Two short pins, one from each side, hang a robot's wrist on its forearm. Each is fixed in an ear of the wrist and carries one bearing in the forearm. Distances are from the underside of the pin's head, inward, with a 0.5 mm shim in place.

- Ear: bore 52 mm, from 0.5 to 57.5 mm; four M6 threads on an 84 mm circle outside.
- Seal: lip for a 50 mm shaft, from 61.5 to 69.5 mm.
- Taper bearing 40 × 68 × 19 mm: inner ring from 71.5 to 90.5 mm, sliding fit. Its outer ring rests against a circlip farther in.
- There is no access to the pin's inner end.
- The two bearings must be preloaded against each other from outside.
- Worst load 20 kN across the bearing.
- 400 a year.

Since nobody can reach the inner end, the head has to set the preload. A shoulder behind the journal pushes the bearing's inner ring inward as the four M6 screws draw the head down. A thinner shim under the head gives more preload, a thicker one less. The journal needs no nut or thread, and ends flush with the ring at 90.5 mm.

The ear's mouth is the most stressed place: 20,000 × 23.5 / 12,270 = 38 MPa. The bearing and seal set the diameters, not strength. 42CrMo4 is chosen for the ground seal track and journal, which must resist wear.

Seat, track and journal step down from 52 to 50 to 40 mm, so the pin slides in from outside. The head is 112 by 10 mm, with counterbores for the screws and two M6 jacking threads to draw the pin for service.

CAD program (CadQuery, mm):

```python
"""Wrist pin."""

import cadquery as cq

CLEAR = {3: 3.4, 4: 4.5, 5: 5.5, 6: 6.6, 8: 9, 10: 11, 12: 13.5, 16: 17.5}
FINE_SLIP = 0.02
SHIM = 0.5  # picked at assembly from 0.3 to 1.2, to give each pair of taper bearings its preload; the cones slide on their pins


class Pivot:
    def __init__(self, bore, width, track, seal):
        self.bore = bore
        self.width = width
        self.track = track  # the step on which the lip seal runs
        self.seal = seal


LINK_PIVOT = Pivot(bore=40, width=19, track=50, seal=8)  # bearings 32008
PIN_SEAT = 52
EAR_W = 57
EAR_GAP = 4
WRIST_PIN_FLANGE = (112, 10)
WRIST_PIN_PCD = 84


def shaft_steps(pivot, track_end, journal):
    """Seal track and journal of a pin, each with its lead-in, as (radius, height) from the track's end to the tip."""
    track, r, tip = pivot.track / 2, (pivot.bore - FINE_SLIP) / 2, track_end + journal
    return [(track, track_end - 2), (track - 0.7, track_end), (r, track_end), (r, tip - 1.5), (r - 0.6, tip), (0, tip)]


def flanged_pin(flange, seat, track_end, journal):
    """Its flange bears on z = 0; seat, seal track and journal rise from there."""
    (d, t), r = flange, (PIN_SEAT - FINE_SLIP) / 2
    return [(0, -t), (d / 2 - 2, -t), (d / 2, 2 - t), (d / 2, 0), (r, 0), (r, seat - 2), (r - 0.3, seat - 1), (LINK_PIVOT.track / 2, seat - 1), *shaft_steps(LINK_PIVOT, track_end, journal)]


WRIST_PIN = flanged_pin(WRIST_PIN_FLANGE, EAR_W, SHIM + EAR_W + EAR_GAP + LINK_PIVOT.seal + 2, LINK_PIVOT.width)

pin = cq.Workplane("XZ").polyline(WRIST_PIN).close().revolve(360, (0, 0, 0), (0, 1, 0))

# Four screw holes, their counterbores, and two threads by which the pin is jacked out.
t = WRIST_PIN_FLANGE[1]
pin = (
    pin.faces("<Z").workplane(origin=(0, 0, -t))
    .polarArray(WRIST_PIN_PCD / 2, 45, 360, 4)
    .cboreHole(CLEAR[6], 11, 6, depth=t)
)
pin = (
    pin.faces("<Z").workplane(origin=(0, 0, -t))
    .pushPoints([(WRIST_PIN_PCD / 2, 0), (-WRIST_PIN_PCD / 2, 0)])
    .hole(6, depth=t)
)

result = pin
```
